Design the fixed internal gear of an 80:1 strain wave reducer. Heights are from the unit's mounting face, positive toward the output.

A thin steel cup is the output. It has 160 external teeth of module 0.3, 20°, profile shift 4.8, with tips on 51.1 mm from -25.5 to -12.8, sinking 0.11 mm a side from -19.5 to the rim. An oval cam lifts its rim 0.34 mm at two opposite places, measured at -21.25, and pulls it in as much between them. The lift falls to nothing near height 0.

The housing has a 70 mm H6 bore with a seat at -15.5, sixteen M3 threads 7 mm deep on a 62 mm circle from 11.25°, and a 3 mm dowel at 90°. The next fixed part behind begins at -26.5.

The gear holds 96 N m at each start and 165 N m in emergencies, in grease. We make 1,200 a year.

The ratio sets the teeth: 160 / (162 - 160) = 80, so this ring has 162. At 1,200 a year, broaching cuts all of them in one operation. Ductile iron suits it, as it cuts freely. The blank is turned from continuous-cast tube, with pilot and bore in one chucking so that the teeth run true to the housing.

Each gap is shaped to the cup's tooth at the crest of the wave. Teeth engage up to 0.35 mm there, and tips clear by at least 0.2 mm on the short axis. The tips are relieved 0.04 mm a flank, so that teeth wound up by load can enter. The roots are fully round.

The ring is 10 mm wide. Sixteen M3 screws, heads sunk, clamp it with about 3.3 kN each: 16 × 3,300 × 0.15 × 0.031 = 245 N m by friction, above the emergency torque. The dowel only places it.

CAD program (CadQuery, mm):

```python
"""Circular spline. The fixed ring gear, with two teeth more than the cup."""

import math
import cadquery as cq

LEAD_IN = 0.5  # chamfers
PILOT_PLAY = 0.01  # comes off each spigot, which is so drawn in the middle of its band
CLEARANCE = {3: 3.4, 4: 4.5}  # ISO 273 medium
HEAD_BORE = {3: 6, 4: 8}  # for ISO 4762 heads
DOWEL_D = 3
PIN_FIT = 0.02  # stock reamers, this far under a pin to press it and over it to let it slide
DOWEL_SLIP = DOWEL_D + PIN_FIT
MODULE, CUP_TEETH, SPLINE_TEETH = 0.3, 160, 162
PRESSURE_ANGLE, SHIFT = 20, 4.8
WAVE = 0.34  # over the balls, the cam bends the rim out by this on its major axis and in on its minor axis
CUP_RIM_Z = -25.5
FLEX_Z = -21.25
TAPER_Z = -19.5
MESH_LIFT = WAVE * TAPER_Z / FLEX_Z
MESH_DEPTH, FLANK_RUN_OUT = 0.35, 0.02  # on the major axis; the spline's round roots begin so far past the cup's tips
TIP_RELIEF, TIP_RELIEF_H = 0.04, 0.08  # off each flank of the spline's tips, so that wound-up teeth enter clear
CUP_PITCH_D, CUP_TIP_D = MODULE * CUP_TEETH, 51.1
SPLINE_TIP_D, SPLINE_FORM_D = CUP_TIP_D + 2 * (MESH_LIFT - MESH_DEPTH), CUP_TIP_D + 2 * (MESH_LIFT + FLANK_RUN_OUT)
SPLINE_D, SPLINE_Z, SPLINE_BLANK_BORE = 70, -15.5, 50.9
SPLINE_PCD, SPLINE_SCREWS, SPLINE_SCREW_Z = 62, 16, -19.5


def polar(d, angle):
    return (d / 2 * math.cos(math.radians(angle)), d / 2 * math.sin(math.radians(angle)))


def bolt_circle(d, count, first=0):
    return [polar(d, first + 360 * k / count) for k in range(count)]


SPLINE_SPOTS = bolt_circle(SPLINE_PCD, SPLINE_SCREWS, 180 / SPLINE_SCREWS)
SPLINE_DOWEL = polar(SPLINE_PCD, 90)


def cup_tooth_width(d):
    """Thickness of a flexspline tooth at diameter d."""
    pitch_angle = math.radians(PRESSURE_ANGLE)
    half_tooth = (math.pi / 2 + 2 * SHIFT * math.tan(pitch_angle)) / CUP_TEETH
    angle = math.acos(CUP_PITCH_D * math.cos(pitch_angle) / d)
    return d * (half_tooth + math.tan(pitch_angle) - pitch_angle - math.tan(angle) + angle)


def spline_bore():
    """Each gap of the circular spline fits a cup tooth on the crest of the wave, with relieved tips and a full round root.
    The flanks are chords of the cup's involutes, which they follow within 0.002."""
    flank = [(d, math.degrees((cup_tooth_width(d - 2 * MESH_LIFT) + 2 * relief) / d))
             for d, relief in ((SPLINE_TIP_D, TIP_RELIEF), (SPLINE_TIP_D + 2 * TIP_RELIEF_H, 0), (SPLINE_FORM_D, 0))]
    pitch = 360 / SPLINE_TEETH
    tooth = [(d, half - pitch / 2) for d, half in flank[::-1]] + [(d, pitch / 2 - half) for d, half in flank]
    crest = [cq.Vector(*polar(d, angle)) for d, angle in tooth]
    one = [cq.Edge.makeLine(a, b) for a, b in zip(crest, crest[1:])]
    root_end = cq.Vector(*polar(SPLINE_FORM_D, tooth[0][1] + pitch))
    one.append(cq.Edge.makeTangentArc(crest[-1], crest[-1] - crest[-2], root_end))
    return cq.Wire.assembleEdges(
        [edge.rotate(cq.Vector(0, 0, 0), cq.Vector(0, 0, 1), k * pitch) for k in range(SPLINE_TEETH) for edge in one]
    )


bore = (
    cq.Workplane("XY")
    .newObject([spline_bore()])
    .toPending()
    .extrude(SPLINE_Z - CUP_RIM_Z)
    .translate((0, 0, CUP_RIM_Z))
)

spline = (
    cq.Workplane("XY", origin=(0, 0, CUP_RIM_Z))
    .circle((SPLINE_D - PILOT_PLAY) / 2)
    .circle(SPLINE_BLANK_BORE / 2)
    .extrude(SPLINE_Z - CUP_RIM_Z)
    .faces("|Z").edges().chamfer(LEAD_IN)
    .faces("<Z").workplane(origin=(0, 0, 0))
    .pushPoints(SPLINE_SPOTS)
    .cboreHole(CLEARANCE[3], HEAD_BORE[3], SPLINE_SCREW_Z - CUP_RIM_Z)
    .faces(">Z").workplane(origin=(0, 0, 0))
    .pushPoints([SPLINE_DOWEL])
    .hole(DOWEL_SLIP)
    .cut(bore)
)

result = spline
```
